- A conveyor's chain drive hangs from this part while its height is set, and is jacked down to tighten the chain.
- Datum: the front face and top edge of a fixed bracket, 12 mm thick and 178 mm wide, which carries the part.
- Two M10 jack bolts stand upright, 27 mm in front of that face and 60 mm apart. They turn in this part without moving up or down. Their threads engage a lug on the drive.
- Each bolt has a 20 mm washer under its head, above the part, and a jam nut below.
- The drive's plate rises to 7 mm below the bracket's top edge.
- With its clamps slack, the drive hangs here with an estimated 43 kg. If the clamps slip at starting, the chain pushes up with 6.7 kN.
- Dry, dusty surroundings; 200 a year.

Hanging 43 kg is easy. The case that sizes the bar is a slipped clamp, when 6.7 kN pushes up through the jam nuts, 27 mm from the bracket. That is 180 N m. The bar is 90 mm wide and 12 mm thick, or 2160 mm³ at the bracket's face, so it reaches 83 MPa. In 8 mm plate it would be about 188 MPa, with little left below S235's 235 MPa.

The bar is 60 mm deep. It spans the bracket's thickness, stands 6 mm past its back to leave room for a weld, and runs 15 mm beyond the bolts, so the washers sit fully on it.

The bar needs a 4 mm fillet along the bracket's front face as well as its back. The push from below lifts the bar at the front and would peel open a weld at the back alone. Taken about the bracket's back edge, the front fillet carries 6.7 kN × 39 / 12, or 21.8 kN. Over 90 mm of 2.8 mm throat that is 86 MPa, which it holds. The drive's plate stops 7 mm below the bar, so it clears this fillet by 3 mm.

The two holes are a plain 11 mm. The bolts turn freely in them, and only the drive's lug moves along the thread.

The blank is laser cut and welded to the bracket. The holes are drilled afterwards, so that welding can't pull them out of line with the lug, and the bar is then powder coated.

The part in build123d (millimetres):

```python
"""Jack bar. The drive hangs from it by the heads of the two jack bolts.

The origin is midway between the bolts, on the underside, which lies on the bracket's top edge.
The bracket's front face is at x = -27, and +x points away from it.
"""

from build123d import *

PLATE_T = 12
CORNER_R = 6
CLEAR = {4: 4.5, 5: 5.5, 6: 6.6, 8: 9, 10: 11, 12: 13.5, 20: 22}
JACK_LUG_W = 30
JACK_LUG_L = 90
JACK_Y = 30
JACK_BAR_W = 60

with BuildPart() as part:
    with BuildSketch():
        with Locations((JACK_LUG_W / 2, 0)):
            RectangleRounded(JACK_BAR_W, JACK_LUG_L, CORNER_R, align=(Align.MAX, Align.CENTER))
        with GridLocations(0, 2 * JACK_Y, 1, 2):
            Circle(CLEAR[10] / 2, mode=Mode.SUBTRACT)
    extrude(amount=PLATE_T)

result = part.part
```
